This upright stands at each corner of a steel console table, which needs 2,000 of them a year. Heights are from the floor. The leg stands on a levelling foot with a pad 6 mm high and 10 across, whose M6 stud stands 20 mm above the pad. It ends under the flat corner of a 30 mm wide ledge at 784 mm, with its outer faces flush with the table's outline. Two floor rails of 12 mm square bar meet its inner sides, centred at 12 mm, and are welded there. Between 666 and 784 mm, thin cover panels and a 30 x 5 mm runner bar are welded to it too. It may have to carry 1,000 N downward, and there are no diagonals to steady it. The floor gets mopped, and the joints with the floor rails and the ledge must look seamless.

With no diagonals, the leg has to be stiff by itself, and it also needs metal for the foot's thread. Solid 12 mm square S235, matching the floor rails, does both. Reckoned as a mast with a free top, it buckles at π²EI / (2 × 778)² = 1,480 N, above the 1,000 N asked.

It is sawn to 778 mm, the height left between the foot's pad and the ledge. A 2 mm bevel round the top lets the weld go deep and still be ground flush. The bottom is drilled 26 mm deep and tapped M6 for 22, so the 20 mm stud never reaches the end of the thread, and 3 mm of wall remains round it. Drilling and tapping wait until the floor rails are welded on, because those seams lie right beside the thread. The tap then has to cut heated metal. Powder coat covers the rest, with the thread masked.

The part in CadQuery (millimetres):

```python
"""Leg, upright: z = 0 is its lower end, 6 mm above the floor."""

import cadquery as cq

BAR, BAR_R = 12, 1                      # square bar of the legs and floor rails
BEVEL = 2                               # weld bevel on that bar; the weld that fills it flush is not drawn
RAIL_H, FRAME_TOP = 20, 804
FOOT_H = 6
STUD_D = 6
STUD_PITCH = 1
TAP_DEPTH, DRILL_DEPTH = 22, 26
RAIL_Z = FRAME_TOP - RAIL_H


def bar(width, height, length):
    """A sawn length of bar, along z from 0."""
    return (
        cq.Workplane("XY")
        .rect(width, height)
        .extrude(length)
        .edges("|Z")
        .fillet(BAR_R)
    )


def bevelled_bar(length):
    """Square bar, bevelled for a butt weld at its upper end."""
    return (
        cq.Workplane("XY")
        .rect(BAR, BAR)
        .extrude(length)
        .faces(">Z")
        .edges()
        .chamfer(BEVEL)
        .intersect(bar(BAR, BAR, length))
    )


leg = (
    bevelled_bar(RAIL_Z - FOOT_H)
    # M6 for the foot
    .faces("<Z").workplane().hole(STUD_D - STUD_PITCH, DRILL_DEPTH)
    .faces("<Z").workplane().hole(STUD_D, TAP_DEPTH)
)

result = leg
```
